- Closes one opening of a gas tank, and carries a gas cylinder and the valve that feeds it.
- Datum: the tank's sealing ledge, z = 0, outward positive; x points toward the valve.
- Tank: M60 x 1 thread, mouth at z = 5.5, 47 mm opening below the ledge, O-ring 51 x 2.
- Cylinder: M28 x 0.5 root, 6 mm long, its end at z = -2; above it a 27 x 1 O-ring and a 28.8 mm collar. Its piston lands at z = -2. A cage of ribs holds its outer end sideways, at z = 93.
- Valve: sits at z = 10 and covers x 15 to 28, y -16.5 to 13. Supply port at (20.5, 6), outlet at (20, -3), each sealed by a 4.5 x 1 O-ring; M2 screws at (16.5, 2) and (26.5, -11).
- A 2 x 8 dowel at radius 30, -28.5° from x, fixes its angle. The M60 threads of tank and disc are timed to the valve's pad: the disc meets its ledge just past this angle and is turned back to the dowel, which leaves a gap of 0.04 mm on average.
- Bears 10.34 bar, 607 N sideways at z = 188, and 795 N inward from the piston.
- 24 a year.

Most of this part is round, so it is turned from 6061-T6; the valve's pad and the underside are then milled. The milling takes its angle from the start of the M60 thread: otherwise the dowel could hold the disc up to 1 mm off its ledge, and the O-ring would not seal. A well 12 mm below the pad's face takes the cylinder: thread at the bottom, and a 28.85 mm bore above it that holds the O-ring and props the collar against the side load. Its 2 mm floor, with the tank full and the cylinder vented, bends at 40 to 65 MPa, depending on how stiffly its rim is held. The piston's 795 N bends it the other way, at under 40 MPa.

Gas rises through a 4 mm drilling and returns through another. A 2.5 mm drilling, sloping 38°, takes it under the cylinder's root to an inlet in the floor. A keel 7 mm wide covers that drilling, and an M3 plug closes its outer end.

The face groove, 1.5 mm deep, squeezes the 2 mm cord by nearly a quarter. The dowel's 2.2 mm hole runs down through the rim as a half-round keyway, and the valve shuts the pin in.

CAD program (OpenSCAD, mm):

```openscad
// Base disc.

$fn = 96;
FINE = 180;  // for the large radii
eps = 0.01;

LEAD_IN = 0.5;
EDGE_BREAK = 0.3;
M2 = 2;
M2_DRILL = 1.6;
M3 = 3;
LEDGE_Z = 55;  // the disc's sealing face, from the tank's centre, as are the next two; the part is drawn with this face at z = 0
PAD_Z = 65;
PISTON_Z = 53;  // the floor of the disc's well, which seats barrel and piston
DISC_D = 60;
PLATE_T = 6;
PAD_H = PAD_Z - LEDGE_Z;
PAD_X = 13;
PAD_SIDE_X = 28.5;
PAD_FILLET = 3.2;
PAD_BEVEL = [1.7, 4];  // its rear corner overhangs the plate
PAD_BLANK_D = 66;
RIM_H = 6.2;
BOSS_D = 31;
BOSS_BLEND = 1;
RIM_BREAK_FROM = 32;  // the plate's edge is broken from one side of the pad to the other
RIM_BREAK_ARC = 288;
WELL_FLOOR = PISTON_Z - LEDGE_Z;
WELL_D = 28.85;  // it pilots the barrel's collar and takes its O-ring, above the thread
WELL_THREAD_H = 5.5;
WELL_RELIEF_W = 1.5;
HUB_D = 32;  // under the well
HUB_H = 4;
KEEL_W = 7;  // under the cross drilling; it is left of a turned cone of 45 degrees
KEEL_H = 9;
KEEL_X = 19;
KEEL_CONE_D = 46;
RECESS_D = 47;  // round the hub, from one side of the keel to the other
RECESS_DEPTH = 2;
RECESS_FROM = 13;
RECESS_ARC = 315;
RECESS_R = (RECESS_D + HUB_D) / 4;
RECESS_W = (RECESS_D - HUB_D) / 2;
GROOVE_D = 55;
GROOVE_W = 2.7;
GROOVE_DEPTH = 1.5;
GAS_D = 4;
CROSS_D = 2.5;  // the cross drilling slopes down under the barrel's seat
CROSS_Z = 7.2;
CROSS_SLOPE = 38;
CROSS_L = 22;
CROSS_Y = -3;
SUPPLY_AT = [20.5, 6];
RETURN_AT = [20, CROSS_Y];
INLET_AT = [10, CROSS_Y];
RETURN_DEPTH = 9.5;
INLET_DEPTH = 5.4;
PORT_RING_D = 4.5;  // O-ring 4.5 x 1
PORT_RING_CORD = 1;
PORT_SEAT_DEPTH = 0.75;
PORT_SEAT_D = PORT_RING_D + 2 * PORT_RING_CORD;
PLUG_TAP = 5.5;
VALVE_TAP = 4;  // M2
VALVE_DRILL = 4.6;
DOWEL_HOLE = 2.2;
DOWEL_CLOCK = -28.5;
THREAD_D = 28;
THREAD_RELIEF_D = 28.1;
VALVE_X = 21.5;
VALVE_FRONT = 10;
VALVE_BACK = -16.5;
VALVE_END_T = 3;
VALVE_HOLES = [[-5, 2], [5, -11]];

PAD_FRONT = VALVE_FRONT + VALVE_END_T;
PAD_RIM = [
    [PAD_X, VALVE_BACK],
    [PAD_SIDE_X, VALVE_BACK],
    [PAD_SIDE_X, PAD_FRONT - PAD_BEVEL[1]],
    [PAD_SIDE_X - PAD_BEVEL[0], PAD_FRONT]
];

// centres of the fillets between boss and pad
FILLET_REACH = BOSS_D / 2 + PAD_FILLET;
FRONT_FILLET_Y = PAD_FRONT + PAD_FILLET;
FRONT_FILLET_X = sqrt(pow(FILLET_REACH, 2) - pow(FRONT_FILLET_Y, 2));
BACK_FILLET_X = PAD_X - PAD_FILLET;
BACK_FILLET_Y = -sqrt(pow(FILLET_REACH, 2) - pow(BACK_FILLET_X, 2));

// the blend at the foot of boss and pad, as [distance from the wall, height]
BLEND = [for (a = [0 : 7.5 : 90])
    [BOSS_BLEND * (1 - sin(a)), PLATE_T + BOSS_BLEND * (1 - cos(a))]];

relief = WELL_FLOOR + WELL_RELIEF_W;
thread = WELL_FLOOR + WELL_THREAD_H;


module blank() {
    rotate_extrude($fn = FINE)
        polygon([
            [0, -KEEL_H], [KEEL_CONE_D / 2 - KEEL_H, -KEEL_H], [KEEL_CONE_D / 2, 0],
            [DISC_D / 2 - LEAD_IN, 0], [DISC_D / 2, LEAD_IN],
            [DISC_D / 2, RIM_H], [PAD_BLANK_D / 2, RIM_H], [PAD_BLANK_D / 2, PAD_H],
            [WELL_D / 2 + EDGE_BREAK, PAD_H], [WELL_D / 2, PAD_H - LEAD_IN],
            [WELL_D / 2, thread + (WELL_D - THREAD_D) / 2],
            [THREAD_D / 2, thread], [THREAD_D / 2, relief],
            [THREAD_RELIEF_D / 2, relief], [THREAD_RELIEF_D / 2, WELL_FLOOR],
            [0, WELL_FLOOR]
        ]);
}

// the boss round the barrel
module boss() {
    r = BOSS_D / 2;
    rotate_extrude($fn = FINE)
        polygon(concat(
            [[0, 0], [r + BOSS_BLEND, 0]],
            [for (p = BLEND) [r + p[0], p[1]]],
            [[r, PAD_H - EDGE_BREAK], [r - EDGE_BREAK, PAD_H], [0, PAD_H]]
        ));
}

// a convex block with its upper edges broken
module block(corners) {
    hull() {
        linear_extrude(PAD_H - EDGE_BREAK) polygon(corners);
        linear_extrude(PAD_H) offset(delta = -EDGE_BREAK) polygon(corners);
    }
}

// fills the corner between boss and pad, up to the fillet round the given centre
module web(x, y, corners) {
    difference() {
        linear_extrude(PAD_H) polygon(concat([[0, 0], [x, y]], corners));
        translate([x, y, 0])
            rotate_extrude()
                polygon(concat(
                    [[0, PLATE_T]],
                    [for (p = BLEND) [PAD_FILLET - p[0], p[1]]],
                    [[PAD_FILLET, PAD_H - EDGE_BREAK],
                     [PAD_FILLET + EDGE_BREAK + eps, PAD_H + eps],
                     [0, PAD_H + eps]]
                ));
    }
}

// the blend along a straight wall
module foot(length) {
    linear_extrude(length)
        polygon(concat(
            [[-1, 0], [BOSS_BLEND, 0]],
            BLEND,
            [[-1, PLATE_T + BOSS_BLEND]]
        ));
}

// the pad under the valve; its back, outer side and bevel meet the plate without a blend
module pad() {
    block(concat(PAD_RIM, [[PAD_X, PAD_FRONT]]));
    block([[0, 0], [PAD_SIDE_X, 0], PAD_RIM[2], PAD_RIM[3], [0, PAD_FRONT]]);

    web(FRONT_FILLET_X, FRONT_FILLET_Y, [[FRONT_FILLET_X, 0]]);
    web(BACK_FILLET_X, BACK_FILLET_Y, [[PAD_X + 1, BACK_FILLET_Y], [PAD_X + 1, 0]]);

    translate([PAD_X, VALVE_BACK, 0]) rotate([90, 0, 180]) foot(-VALVE_BACK);

    bevel_end = PAD_RIM[3] + (PAD_RIM[3] - PAD_RIM[2]) / 2;
    intersection() {
        translate([0, PAD_FRONT, 0]) rotate([90, 0, 90]) foot(PAD_SIDE_X);
        linear_extrude(PAD_H)
            polygon([[0, 0], [PAD_X, 0], PAD_RIM[3], bevel_end, [0, bevel_end[1]]]);
    }
}

module keel_outline() {
    hull()
        for (x = [INLET_AT[0], KEEL_X])
            translate([x, CROSS_Y]) circle(d = KEEL_W);
}

module recess() {
    h = RECESS_DEPTH + HUB_H + eps;
    translate([0, 0, -HUB_H - eps]) {
        rotate([0, 0, RECESS_FROM])
            rotate_extrude(angle = RECESS_ARC, $fn = FINE)
                translate([RECESS_R - RECESS_W / 2, 0]) square([RECESS_W, h]);
        for (a = [RECESS_FROM, RECESS_FROM + RECESS_ARC])
            rotate([0, 0, a]) translate([RECESS_R, 0, 0]) cylinder(d = RECESS_W, h = h);
    }
}

// a hole down from the origin, run out above it
module hole(d, depth, above = 1) {
    translate([0, 0, -depth]) cylinder(d = d, h = depth + above);
}

module port(at, depth) {
    translate([at[0], at[1], PAD_H]) {
        hole(GAS_D, depth);
        hole(PORT_SEAT_D, PORT_SEAT_DEPTH);
    }
}


difference() {
    // boss and pad stand on the plate, with a blend at their foot
    intersection() {
        blank();
        union() {
            translate([0, 0, -KEEL_H - 1])
                cylinder(d = PAD_BLANK_D + 2, h = KEEL_H + 1 + PLATE_T);
            boss();
            pad();
        }
    }

    // broken edge round the plate
    rotate([0, 0, RIM_BREAK_FROM])
        rotate_extrude(angle = RIM_BREAK_ARC, $fn = FINE)
            polygon([
                [DISC_D / 2 - 2 * EDGE_BREAK, PLATE_T + EDGE_BREAK],
                [DISC_D / 2 + EDGE_BREAK, PLATE_T - 2 * EDGE_BREAK],
                [DISC_D / 2 + EDGE_BREAK, PLATE_T + EDGE_BREAK]
            ]);

    // underside: keel, recess and the O-ring's groove
    translate([0, 0, -KEEL_H - 1])
        linear_extrude(KEEL_H - HUB_H + 1)
            difference() {
                circle(d = KEEL_CONE_D);
                keel_outline();
            }
    recess();
    translate([0, 0, -eps])
        linear_extrude(GROOVE_DEPTH + eps)
            difference() {
                circle(d = GROOVE_D, $fn = FINE);
                circle(r = GROOVE_D / 2 - GROOVE_W, $fn = FINE);
            }

    // gas rises to the valve, comes back down and crosses to the inlet under the piston
    port(SUPPLY_AT, PAD_H + HUB_H + eps);
    port(RETURN_AT, RETURN_DEPTH);
    translate([INLET_AT[0], INLET_AT[1], WELL_FLOOR]) hole(GAS_D, INLET_DEPTH);
    translate([PAD_SIDE_X, CROSS_Y, CROSS_Z]) rotate([0, 90 - CROSS_SLOPE, 0]) {
        hole(CROSS_D, CROSS_L, M3);
        hole(M3, PLUG_TAP, M3);
    }
    for (p = VALVE_HOLES)
        translate([VALVE_X + p[0], p[1], PAD_H]) {
            hole(M2, VALVE_TAP);
            hole(M2_DRILL, VALVE_DRILL);
        }

    // the dowel's hole runs on down the rim as a half-round keyway
    rotate([0, 0, DOWEL_CLOCK])
        translate([DISC_D / 2, 0, PAD_H]) hole(DOWEL_HOLE, PAD_H + KEEL_H + 1);
}
```
